- Back wall and floor of a battery bay that hangs on the side of a container carrier.
- Datum: the bay's lower rear edge at mid-length; along is positive toward the vehicle's front.
- Carrier plate behind it: M10 threads at ±45, ±595 and ±1,100 along, 150 and 430 up. Two more at ±95 along and 550 up hold an earth bar inside the bay.
- Cable way of 130 mm at -550 along, 580 up.
- Contents: four packs of 290 kg at ±275 and ±825, with their centres 475 from the back, on rails and gussets that are welded in.
- Room: 2,380 long, 962 deep, 665 high, with thin end walls, a front and a roof to be joined on.
- Rain and washing water must run out under every pack.
- 100 a year.

The packs weigh 11.4 kN and hang 475 mm out, so they pull on the wall with 5.4 kN·m. The bay's lower edge bears on the carrier plate, and each of the six upper screws takes about 1.9 kN. Even three times that on a bump is light for an M10, and 6 mm of S235 spreads it into the wall.

Wall and floor are one laser-cut sheet with a single fold. The fold lies where the load turns the corner and where water collects, so there is no seam to crack or rust. Its inside radius is 9 mm.

The sheet is 2,374 long, which leaves 3 mm at each end for the end walls. Twelve 11 mm holes take the mounting screws and two more the earth bar's. Four 20 mm drains lie near the front edge, one in line with each pack.

CAD program (build123d, mm):

```python
"""Short cabinet back. Origin at the bay's lower rear edge, at mid-length; X runs outward from the back, Y up, and Z along, toward the vehicle's front."""

import math
from build123d import *

GIRDER_X = 375
FLANGE_W = 250
SPINE = GIRDER_X + FLANGE_W / 2
KEEL_T = 10
SKIRT_Z = 270
CABLE_WAY_D = 130
DRAIN_D = 20
CAB_BACK, CAB_FRONT, CAB_T, CAB_BACK_T = SPINE + KEEL_T, 1472, 3, 6
CABINETS = {
    "tall": dict(l=840, top=1170, doors=((0, 790),), low=330, high=1100, bolt_y=(-255, 255), bolt_z=(450, 1020), hole=(0, 1040)),
    "narrow": dict(l=410, top=1150, doors=((0, 370),), low=330, high=1100, bolt_y=(-120, 120), bolt_z=(620, 900), hole=(-120, 1040)),
    "long": dict(l=2725, top=935, doors=((-965, 650), (-302, 595), (302, 595), (965, 650)), low=310, high=850,
                 bolt_y=(-1250, -680, -45, 45, 680, 1250), bolt_z=(420, 700), hole=(-640, 850), packs=(-965, -302, 302, 965)),
    "short": dict(l=2380, top=935, doors=((0, 2280),), low=310, high=880,
                  bolt_y=(-1100, -595, -45, 45, 595, 1100), bolt_z=(420, 700), hole=(-550, 850), packs=(-825, -275, 275, 825)),
}
BAY_EARTH_Z = 820
EARTH_SCREWS = 190
CLEAR = {3: 3.4, 5: 5.5, 6: 6.6, 8: 9, 10: 11, 12: 13.5, 16: 17.5, 20: 22, 24: 26}  # clearance holes, ISO 273
X, Y, Z = Vector(1, 0, 0), Vector(0, 1, 0), Vector(0, 0, 1)
BASE = (Align.CENTER, Align.CENTER, Align.MIN)
SIDES = (1, -1)


def folds(line, t, r):
    """For each corner of a folded sheet, whose metal lies left of line: the two ends of its bend on that face, and the bend's centre."""
    points, out = [Vector(*p) for p in line], []
    for a, b, c in zip(points, points[1:], points[2:]):
        d, e = (b - a).normalized(), (c - b).normalized()
        turn = math.atan2(d.cross(e).Z, d.dot(e))
        radius = r + t if turn > 0 else r
        back = radius * math.tan(abs(turn) / 2)
        out.append((b - d * back, b + e * back, b - d * back + Z.cross(d) * math.copysign(radius, turn)))
    return out


def bend_section(start, end, centre, t, left):
    """The metal of one bend, in section."""
    radius = (start - centre).length
    other = radius - t if left else radius + t
    rays = [(start - centre).normalized(), (start + end - centre * 2).normalized(), (end - centre).normalized()]
    return [[centre + ray * size for ray in rays] for size in (radius, other)]


def strip(line, t, r):
    """Section of a folded sheet t thick with inside radius r; the metal lies to the left of line."""
    points = [Vector(*p) for p in line]
    first, last = Z.cross(points[1] - points[0]).normalized() * t, Z.cross(points[-1] - points[-2]).normalized() * t
    ends, edges = [points[0], points[0] + first], [Edge.make_line(points[0], points[0] + first), Edge.make_line(points[-1], points[-1] + last)]
    for (start, end, centre), before in zip(folds(line, t, r), points):
        for k, arc in enumerate(bend_section(start, end, centre, t, (start - before).cross(centre - start).Z > 0)):
            edges += [Edge.make_line(ends[k], arc[0]), Edge.make_three_point_arc(*arc)]
            ends[k] = arc[2]
    edges += [Edge.make_line(ends[0], points[-1]), Edge.make_line(ends[1], points[-1] + last)]
    face = Face(Wire(edges))
    return face if face.normal_at().Z > 0 else -face


def bore(d, mouth, way, depth):
    """A blind or through hole in the open part."""
    with Locations(Plane(mouth, z_dir=way)):
        Cylinder(d / 2, depth, align=BASE, mode=Mode.SUBTRACT)


CAB_DEPTH = CAB_FRONT - CAB_BACK
PACKS_AT = {kind: cab["packs"] for kind, cab in CABINETS.items() if "packs" in cab}
kind = "short"

cab = CABINETS[kind]
with BuildPart() as back:
    with BuildSketch():
        add(strip(((0, cab["top"] - SKIRT_Z - CAB_T), (0, 0), (CAB_DEPTH - CAB_T, 0)), CAB_BACK_T, 1.5 * CAB_BACK_T))
    extrude(amount=cab["l"] / 2 - CAB_T, both=True)
    for y in cab["bolt_y"]:
        for z in cab["bolt_z"]:
            bore(CLEAR[10], (0, z - SKIRT_Z, -y), X, CAB_BACK_T)
    bore(CABLE_WAY_D, (0, cab["hole"][1] - SKIRT_Z, -cab["hole"][0] * (-1 if kind == "short" else 1)), X, CAB_BACK_T)
    for s in SIDES if kind in PACKS_AT else ():
        bore(CLEAR[10], (0, BAY_EARTH_Z - SKIRT_Z, s * EARTH_SCREWS / 2), X, CAB_BACK_T)
    for y in PACKS_AT.get(kind, (0,)):
        bore(DRAIN_D, (CAB_DEPTH - 2 * DRAIN_D, 0, -y), Y, CAB_BACK_T)

result = back.part
```
